We need 60,000 propellers a year, 254 mm in diameter and turning anticlockwise seen from above, for a quadcopter that hovers on 16 N a rotor at about 9,900 rpm and cruises at 60 km/h. Each sits on a serrated aluminium face 15 mm across, round a 5 mm shaft that stands 18.5 mm above that face, under an M5 nut 7.1 mm high with an 11.8 mm flange. Peak thrust is 38 N at about 15,400 rpm, with 0.63 N m of torque.

Cruise is 17 m/s, most of it across the disc: leaning 30 degrees, the rotor meets 8.5 m/s along its axis and draws in some 7 m/s more. A pitch of 127 mm advances 21 m/s at 9,900 rpm, which leaves some angle of attack for thrust. Three blades share it, widest at 21.5 mm, 80 mm out.

The narrowest place is 16 mm from the axis, about 20 mm² of PA6-GF30. At peak speed some 4 g of blade, centred 67 mm out, pulls 0.7 kN there, or 35 MPa. Lift would add about 0.9 N m of bending. So the blade rises 3.3 mm toward its tip. The pull grows with the radius and is centred 80 mm out, where the chord lies 1.7 mm above the root's and the camber adds 0.2 mm. That gives 1.3 N m, which is 0.4 N m more than the lift at peak, and in the same ratio at any speed. Such a moment alone would bend the blade by several millimetres, so it gives way: 0.6 mm lower there, pull and lift balance, and little bending is left at the root.

The hub is 14 mm across and 8 mm high, which covers the nut's flange and leaves the nut full thread. It drafts 2 degrees both ways from its middle. The gate is in the bore, so the three blades fill alike, and reaming to 5.1 mm removes its mark. Trailing edges keep 0.6 mm so that they fill.

CAD program (build123d, mm):

```python
"""Propeller. Turns anticlockwise seen from above."""

from math import pi, radians, tan
from build123d import *

PROP_PITCH, BLADES, HUB_D, HUB_H, HUB_BORE, HUB_DRAFT = 127, 3, 14, 8, 5.1, 2
BLADE_RISE, BLADE_STEEPEST, BLADE_LAND = 3.3, 0.42, 0.6
BLADE = [(4, 9.5, 4.4), (9, 8, 4.2), (16, 7.2, 3.9), (25, 8.5, 3.5), (36, 11.5, 3.1), (50, 16, 2.8), (65, 19.5, 2.5),
         (80, 21.5, 2.2), (95, 20.5, 1.9), (108, 17, 1.6), (117, 13, 1.4), (123, 8.5, 1.2), (127, 3, 1)]  # radius, width in plan, thickness
AEROFOIL = [(0, 0), (0.06, 0.5), (0.18, 0.88), (0.35, 1), (0.55, 0.87), (0.78, 0.5), (1, 0)]  # share of the chord from the leading edge, share of the thickness


def turned(profile):
    """A solid of revolution about z through (diameter, z) points."""
    return Solid.revolve(Face(Wire.make_polygon([(d / 2, 0, z) for d, z in profile])), 360, Axis.Z)


def chord_line(r):
    """Height of the chord's middle at a radius, and its slope. The twist runs out into the hub."""
    slope = min(PROP_PITCH / (2 * pi * r), BLADE_STEEPEST, BLADE_STEEPEST * r / BLADE[3][0])
    return HUB_H / 2 + BLADE_RISE * r / BLADE[-1][0], slope


def blade_section(r, width, thickness, spin):
    height, slope = chord_line(r)
    belly = 0.15 + 0.35 * max(0, 1 - r / BLADE[5][0])  # a round root, then a nearly flat underside
    sides = [[(r, spin * width * (0.5 - u), height + slope * width * (0.5 - u) + way * (BLADE_LAND / 2 + share * t * (thickness - BLADE_LAND))) for u, t in AEROFOIL]
             for way, share in ((1, 1 - belly), (-1, belly))]
    back, face = (Edge.make_spline([Vector(p) for p in side], parameters=[u**0.75 for u, _ in AEROFOIL]) for side in sides)
    return Wire([back, Edge.make_line(sides[0][-1], sides[1][-1]), face, Edge.make_line(sides[1][0], sides[0][0])])


spin = 1

blade = Solid.make_loft([blade_section(*row, spin) for row in BLADE])
end_d = HUB_D - HUB_H * tan(radians(HUB_DRAFT))
with BuildPart() as propeller:
    add(turned([(0, 0), (end_d, 0), (HUB_D, HUB_H / 2), (end_d, HUB_H), (0, HUB_H)]).rotate(Axis.Z, 180 / BLADES))
    with PolarLocations(0, BLADES):
        add(blade)
    Hole(HUB_BORE / 2)

result = propeller.part
```
